Between the round base of a reception robot and its leaning torso there is a frame foot to hide. The cover that does this is also where children step.

- Datum: the floor at the middle of the base, y to the back, in mm.
- It stands at height 263 on a flat ring whose edge is an oval 518 wide and 530 long. Four strips, 15 wide and 12 high, are bonded inside its rim and take the screws.
- The torso rises through it, leaning back 10°. Square to the lean it is 400 wide and 180 deep, with edges rounded 9 in front and 40 behind. Its sides are widest 110 behind the front face, and draw in 3° from there, both forward and back. At height 450 it reaches from y = -164 to y = 19.
- The torso must not rub on it.
- 300 N downward at y = -215, height 341.
- Painted to match the torso; 500 a year.

A dome closes the step from oval to slab, but it doesn't carry a foot by itself: at the height where the foot lands, the front curves back only about 1 mm in the first 100 mm either side of the middle. I form it from ABS sheet, with a 3 mm wall. At 500 a year a moulding tool over half a metre across is hard to justify, and nothing here needs bosses.

The lowest 12 mm stand nearly upright, with 3° of draft, to give the bonded strips a straight wall. Above that the surface sweeps in, meeting the torso at about 380 mm in front and 440 mm at the sides.

The sheet is formed as a closed dome up to 480 mm. The torso's opening is then routed along the 10° lean, so its edge stays parallel to the torso all round, with a 1 mm seam. By itself, the sheet lets a foot close that seam in front. The slope there is about 120 mm from bend to edge and stands at 45°, so 212 N of the 300 N press square to it. Even if its upper edge were held, a flat 3 mm ABS sheet (2200 MPa, plate stiffness 5600 N mm) would give 0.0072 × 212 × 120² / 5600 = 4 mm; the edge is free, so it gives more and rubs on the torso. So I ask the strips' designer for one more piece to bond inside: a block of hard PVC foam, 80 kg/m³, 200 wide, from y = -235, just clear of the strips, to y = -190. Milled to the inside of the slope, about 55 high in front and 98 behind, it fills the room between the slope and the ring; steel arms carry the ring there. A shoe 60 wide presses on 60 × 45 = 2700 mm² of it with 300 / 2700 = 0.11 MPa, which squeezes 77 mm of foam (about 70 MPa) by 0.11 × 77 / 70 = 0.12 mm. The block is bonded with a gap-filling adhesive while the cover stands on a flat plate, so that block and strips bear on the ring together. Like the strips it is a piece of its own, and the model below is the sheet alone. How far the front gives under 300 N is to be tested.

The part in CadQuery (millimetres):

```python
"""Base cover."""

import math
import cadquery as cq


def sin(degrees):
    return math.sin(math.radians(degrees))


def cos(degrees):
    return math.cos(math.radians(degrees))


def tan(degrees):
    return math.tan(math.radians(degrees))


FORMED_WALL = 3
FORM_DRAFT = 3
BASE_HALF_W, BASE_HALF_L, BASE_FLANK_R, BASE_CORNER_R = 267, 273, 620, 180
FLOAT = 8
ROOF_Z = 260
ROOF_T = 3
ROOF_TOP, COVER_INSET = ROOF_Z + ROOF_T, FLOAT
RIM_H = 12
RIM_LIFT = 0.3  # the strips are bonded so far proud of the trimmed rim, and are what bears on the roof
COVER_GAP = 1
COVER_ROWS = [  # height, half width, front, back, fullness in front and behind
    *[(ROOF_TOP + RIM_LIFT + rise, BASE_HALF_W - inset, inset - BASE_HALF_L, BASE_HALF_L - inset, 2.7, 2.7) for rise in (0, RIM_H, 2 * RIM_H) for inset in [COVER_INSET + rise * tan(FORM_DRAFT)]],
    (310, 255, -248, 259, 3.0, 2.7),
    (342, 251, -215, 245, 3.9, 2.6),
    (380, 245, -175, 219, 6.5, 2.5),  # falls 8 toward the torso's corners, for draft
    (420, 228, -130, 180, 4.5, 2.5),
    (450, 203, -112, 132, 3.0, 2.5),
    (470, 167, -94, 72, 2.7, 2.5),
    (480, 120, -78, -4, 2.5, 2.5),
]
SHOULDER_Y, SHOULDER_Z, LEAN = 70, 1143, 10
TORSO = cq.Plane(origin=(0, SHOULDER_Y, SHOULDER_Z), xDir=(1, 0, 0), normal=(0, sin(LEAN), cos(LEAN)))
BARREL_R, TORSO_HALF_W, TORSO_EDGE_R, FRONT_END = 110, 200, 9, -812
BACK_DEPTH = 70
BACK_EDGE_R = 40


def corner_centre():
    """The centre of the base's corner arc, which touches both flank arcs."""
    side, end = cq.Vector(BASE_HALF_W - BASE_FLANK_R, 0), cq.Vector(0, BASE_HALF_L - BASE_FLANK_R)
    chord = end - side
    return (side + end) * 0.5 + cq.Vector(-chord.y, chord.x).normalized() * math.sqrt((BASE_FLANK_R - BASE_CORNER_R) ** 2 - chord.Length ** 2 / 4)


def on_oval(inset, turn):
    """The point of the base's plan, set in by so much, that lies this way from its middle."""
    flank, corner = BASE_FLANK_R - inset, BASE_CORNER_R - inset
    side, end = cq.Vector(BASE_HALF_W - BASE_FLANK_R, 0), cq.Vector(0, BASE_HALF_L - BASE_FLANK_R)
    a, b = [c + (corner_centre() - c).normalized() * flank for c in (side, end)]
    ray = cq.Vector(abs(cos(turn)), abs(sin(turn)))
    if ray.y * a.x < ray.x * a.y:
        centre, radius = side, flank
    elif ray.y * b.x > ray.x * b.y:
        centre, radius = end, flank
    else:
        centre, radius = corner_centre(), corner
    along = ray.dot(centre)
    reach = along + math.sqrt(along ** 2 - centre.dot(centre) + radius ** 2)
    return cq.Vector(reach * cos(turn), reach * sin(turn))


def full_oval(half_w, half_l, n, turn):
    return cq.Vector(half_w * cos(turn), half_l * sin(turn)) * (abs(cos(turn)) ** n + abs(sin(turn)) ** n) ** (-1 / n)


def rim_shift(turn):
    """What brings the cover's lowest row onto the plan of the base."""
    _, half_w, _, half_l, n, _ = COVER_ROWS[0]
    point = full_oval(half_w, half_l, n, turn)
    return on_oval(COVER_INSET, math.degrees(math.atan2(point.y, point.x))) - point


def cover_point(t, turn):
    """On the base cover: t runs through its rows, turn goes round it."""
    k = min(max(int(t), 0), len(COVER_ROWS) - 2)
    rows = [[2 * a - b for a, b in zip(*COVER_ROWS[:2])], *COVER_ROWS, [2 * a - b for a, b in zip(*COVER_ROWS[:-3:-1])]]
    u = t - k
    weights = [(1 - u) ** 3 / 6, (3 * u ** 3 - 6 * u * u + 4) / 6, (-3 * u ** 3 + 3 * u * u + 3 * u + 1) / 6, u ** 3 / 6]
    z, half, front, back, n_front, n_back = (sum(w * row[i] for w, row in zip(weights, rows[k:k + 4])) for i in range(6))
    n = n_back + (n_front - n_back) * (1 - math.tanh(3 * sin(turn))) / 2
    near_rim = (1 + cos(min(max(t - 1, 0), 3) * 60)) / 2
    return full_oval(half, (back - front) / 2, n, turn) + rim_shift(turn) * near_rim + cq.Vector(0, (front + back) / 2, z)


def cover_body(wall=0, past=0):
    """The dome over the base, lofted through level rings; with wall, the room under it."""
    last, rings = len(COVER_ROWS) - 1, []
    for k in range(3 * last + 1):
        points = []
        for turn in range(90, 450, 6):
            point = cover_point(k / 3, turn)
            up = cover_point(k / 3 + 0.01, turn) - cover_point(k / 3 - 0.01, turn)
            point -= (cover_point(k / 3, turn + 1) - cover_point(k / 3, turn - 1)).cross(up).normalized() * wall
            if k in (0, 3 * last):
                point += up * ((COVER_ROWS[k // 3][0] - (wall if k else past) - point.z) / up.z)
            points.append(point)
        rings.append(cq.Wire.assembleEdges([cq.Edge.makeSpline(points, periodic=True, parameters=list(range(61)))]))
    return cq.Solid.makeLoft(rings)


def waist():
    """The section of the torso with its seam round it, seen from above along the lean: y runs to the back."""
    front, back, half = BARREL_R + COVER_GAP, BACK_DEPTH + COVER_GAP, TORSO_HALF_W + COVER_GAP
    side = [(half - front * tan(FORM_DRAFT), -front), (half, 0), (half - back * tan(FORM_DRAFT), back)]
    return (
        cq.Sketch()
        .polygon([*side, *[(-x, y) for x, y in side[::-1]], side[0]])
        .vertices("<Y").fillet(TORSO_EDGE_R + COVER_GAP).reset()
        .vertices(">Y").fillet(BACK_EDGE_R + COVER_GAP).reset()
        .vertices("<X or >X").fillet(100).reset()
    )


def make_base_cover():
    low, high = FRONT_END - 10, -600
    torso = cq.Workplane(TORSO).workplane(offset=low).placeSketch(waist()).extrude(high - low)
    return (
        cq.Workplane(obj=cover_body())
        .cut(cq.Workplane(obj=cover_body(FORMED_WALL, 3)))
        .cut(torso)
    )


result = make_base_cover()
```
